- Pivot on which the inner link of a front derailleur swings through 28°.
- Datum: rear face of the aluminium body, depths measured forward.
- Body: a blind bore of 4.0 mm, 27.5 mm deep, open only at the rear. Its walls hold the pin from 0 to 3.5 mm and from 23.5 mm on. Between them the pin is free.
- Link: two polymer bushes with 4.0 mm bores, at 3.6 to 7.6 mm and 19.4 to 23.4 mm, running dry.
- A plastic fitting aid clips on the free middle and slides along it.
- Worst load: 950 N across the pin at the rear bush.
- It must neither turn nor creep out, with rain and salt about.
- Quantity: 60,000 a year.

The pin is a bearing surface that gets wet and is never oiled, so it is stainless 304, headed from cold-drawn wire and passivated.

The shank is 3.95 mm, which gives the bushes 0.05 mm of play. With 950 N acting 2.06 mm from the rear wall of a 20 mm span, the bending moment is about 1,760 N mm. The stress is then 1,760 / 6.05 = 290 MPa, and the drawn wire yields at 450 MPa.

Since the bore is blind, all the fixing has to happen at the rear. A knurled band, 4.08 mm over 3 mm of length, presses into the 3.5 mm wall and stops short of the bush. The 5.6 mm head sets the depth.

The shank is 26.5 mm long. It reaches 3 mm into the front wall and leaves 1 mm before the end of the bore. A 0.4 mm chamfer leads it through the bushes.

The part in CadQuery (millimetres):

```python
"""Inner body pin."""

import cadquery as cq

PIN = 3.95
PIN_HEAD = 5.6
PIN_HEAD_H = 1
BAND, BAND_L = 4.08, 3  # knurled band under the head of a body pin
BODY_REAR = 14
BLIND = -13.5

length = BODY_REAR - BLIND - 1
chamfer = 0.4
head_fillet = 0.6

result = (
    cq.Workplane("XZ")
    # dimpled head
    .moveTo(0, PIN_HEAD_H - 0.3)
    .lineTo(1.3, PIN_HEAD_H)
    .lineTo(PIN_HEAD / 2 - head_fillet, PIN_HEAD_H)
    .tangentArcPoint((PIN_HEAD / 2, PIN_HEAD_H - head_fillet), relative=False)
    .lineTo(PIN_HEAD / 2, 0)
    # knurled band
    .lineTo(BAND / 2, 0)
    .lineTo(BAND / 2, -BAND_L)
    .lineTo(PIN / 2, -BAND_L - 0.3)
    # shank with its chamfered end
    .lineTo(PIN / 2, chamfer - length)
    .lineTo(PIN / 2 - chamfer, -length)
    .lineTo(0, -length)
    .close()
    .revolve(360, (0, 0, 0), (0, 1, 0))
)
```
